- 5,000 a year, to enclose a servo motor's encoder and carry its two connectors, hose-proof.
- Datum: front face, on the axis; distances run rearward.
- In front: spigot 51.97 mm, 3.5 long, with its own O-ring. Screw heads and feet reach radius 25.5 as far back as 11.1.
- Further back, leads run out to radius 22.3.
- Behind: flat end plate at 66.5, sealed by an O-ring 48 x 1.
- Four M3 screws run the whole length, at radius 28.7 on the diagonals.
- Connectors on the +Y side: at 23.5, barrel 20.9, flange 28.6 square, M2.5 screws on a 23.01 square; at 52.9, barrel 17.75, flange 26.2, screws on 20.62. Solder cups end 10.8 below the flanges, which lie on 0.7 mm gaskets.
- The flanges' seat may lie up to 41 mm from the axis; elsewhere the body stays within 65 mm.

One section serves the whole length, so this is a 6063-T6 extrusion with the bore and four 3.4 mm screw holes in it. Both ends are turned, and one side is drilled and tapped.

The section is an octagon 57.4 mm across with a pad 30 mm wide and 6 mm high. The pad keeps the solder cups 24.6 mm from the axis, outside the 46 mm bore's radius and clear of the leads; on the bare flat they would reach 18.6 mm.

The mouth is opened to 52 mm for 12 mm. Its start fits the spigot, and the rest clears the feet and screw heads. A 1 mm cone leads on to the bore.

A groove in the rear face, 48.5 mm inside and 0.75 mm deep, squeezes the O-ring by a quarter. It lies inside the screw holes, so they need no seals. The connectors' M2.5 holes are blind, to keep water out.

CAD program (FreeCAD, mm):

```python
"""Cover. Its front face lies on z = 0, its rear end toward -Z and the connectors toward +Y.

Distances named "at" or _AT run rearward from the motor's mounting face, which lies 97.5 mm ahead of the cover's front face.
"""

import math
import FreeCAD as App
import Part
from FreeCAD import Vector

FRAME = 57.4
BELL_LENGTH = 23
HOUSING_LENGTH = 51.5
COVER_LENGTH = 66.5
HOUSING_AT = BELL_LENGTH
REAR_BELL_AT = HOUSING_AT + HOUSING_LENGTH
COVER_AT = REAR_BELL_AT + BELL_LENGTH
OCTAGON_FLAT, OCTAGON_CORNER = 34.4, 1
EDGE_BREAK = 0.3
M3_CLEARANCE = 3.4
COVER_SCREW_R = 28.7
GLAND_DEPTH = 0.75
MOUTH_LEAD = 0.6
COVER_SPIGOT_D = 52
COVER_BORE, COVER_MOUTH_DEPTH, COVER_STEP_LEAD = 46, 12, 1
END_GROOVE_BORE, END_GROOVE_WIDTH = 48.5, 1.5  # the end plate's O-ring clings to this groove's inner wall
COVER_PAD_WIDTH, COVER_PAD_HEIGHT = 30, 6  # it lifts the receptacles' solder cups out of the bore
POWER = dict(at=150.4, holes=20.62, panel=18)
FEEDBACK = dict(at=121, holes=23.01, panel=21.2)
RECEPTACLE_THREAD = 4.6
RECEPTACLE_DRILL = 5.5
PAD_FACE = FRAME / 2 + COVER_PAD_HEIGHT
PITCH = {2: 0.4, 2.5: 0.45, 3: 0.5}  # ISO metric coarse


def tan(degrees):
    return math.tan(math.radians(degrees))


def polar(radius, degrees):
    return radius * math.cos(math.radians(degrees)), radius * math.sin(math.radians(degrees))


def four_times(points):
    """The points, and the same turned by each quarter turn."""
    return [(x * c - y * s, x * s + y * c) for c, s in ((1, 0), (0, 1), (-1, 0), (0, -1)) for x, y in points]


COVER_HOLES = four_times([polar(COVER_SCREW_R, 45)])


def flange_holes(size):
    return four_times([(size["holes"] / 2, size["holes"] / 2)])


def tapped_hole(d, thread, drill):
    """A blind threaded hole that enters at z = 0 and ends in the drill's point."""
    r = (d - PITCH[d]) / 2
    down = Vector(0, 0, -1)
    hole = Part.makeCylinder(d / 2, thread, Vector(0, 0, 0), down)
    hole = hole.fuse(Part.makeCylinder(r, drill, Vector(0, 0, 0), down))
    hole = hole.fuse(Part.makeCone(r, 0, r / tan(70), Vector(0, 0, -drill), down))
    return hole.removeSplitter()


def cover_body():
    """The octagon with the receptacles' pad on its +Y side, its long edges rounded."""
    octagon = four_times([(FRAME / 2, OCTAGON_FLAT / 2), (OCTAGON_FLAT / 2, FRAME / 2)])
    x = COVER_PAD_WIDTH / 2
    pad = [(x, FRAME / 2), (x, PAD_FACE), (-x, PAD_FACE), (-x, FRAME / 2)]
    outline = octagon[:2] + pad + octagon[2:]
    points = [Vector(px, py, -COVER_LENGTH) for px, py in outline]
    body = Part.Face(Part.makePolygon(points + points[:1])).extrude(Vector(0, 0, COVER_LENGTH))
    long_edges = [e for e in body.Edges if e.BoundBox.ZLength > COVER_LENGTH / 2]
    return body.makeFillet(OCTAGON_CORNER, long_edges)


def tube(bore, outside, length):
    return Part.makeCylinder(outside / 2, length).cut(Part.makeCylinder(bore / 2, length))


bore = COVER_BORE / 2
rear = Vector(0, 0, -COVER_LENGTH)
cover = cover_body()
cover = cover.cut(Part.makeCylinder(bore, COVER_LENGTH, rear))
for x, y in COVER_HOLES:
    cover = cover.cut(Part.makeCylinder(M3_CLEARANCE / 2, COVER_LENGTH, Vector(x, y, -COVER_LENGTH)))

# The mouth goes over the spigot in front, and clears the feet and screw heads behind it
mouth = COVER_SPIGOT_D / 2
cover = cover.cut(Part.makeCylinder(mouth, COVER_MOUTH_DEPTH, Vector(0, 0, -COVER_MOUTH_DEPTH)))
cover = cover.cut(Part.makeCone(mouth, mouth + EDGE_BREAK, MOUTH_LEAD, Vector(0, 0, -MOUTH_LEAD)))
cover = cover.cut(Part.makeCone(bore, bore + COVER_STEP_LEAD, COVER_STEP_LEAD, Vector(0, 0, -COVER_MOUTH_DEPTH - COVER_STEP_LEAD)))
cover = cover.cut(tube(END_GROOVE_BORE, END_GROOVE_BORE + 2 * END_GROOVE_WIDTH, GLAND_DEPTH).translated(rear))

# Openings for the receptacles; their screw holes are blind, to keep water out
screw_hole = tapped_hole(2.5, RECEPTACLE_THREAD, RECEPTACLE_DRILL)
for size in (POWER, FEEDBACK):
    center = Vector(0, PAD_FACE, COVER_AT - size["at"])
    cover = cover.cut(Part.makeCylinder(size["panel"] / 2, PAD_FACE, center, Vector(0, -1, 0)))
    place = App.Placement(center, App.Rotation(Vector(1, 0, 0), -90))
    for x, y in flange_holes(size):
        cover = cover.cut(screw_hole.translated(Vector(x, y, 0)).transformed(place.toMatrix()))

result = cover.removeSplitter()
Part.show(result)
```
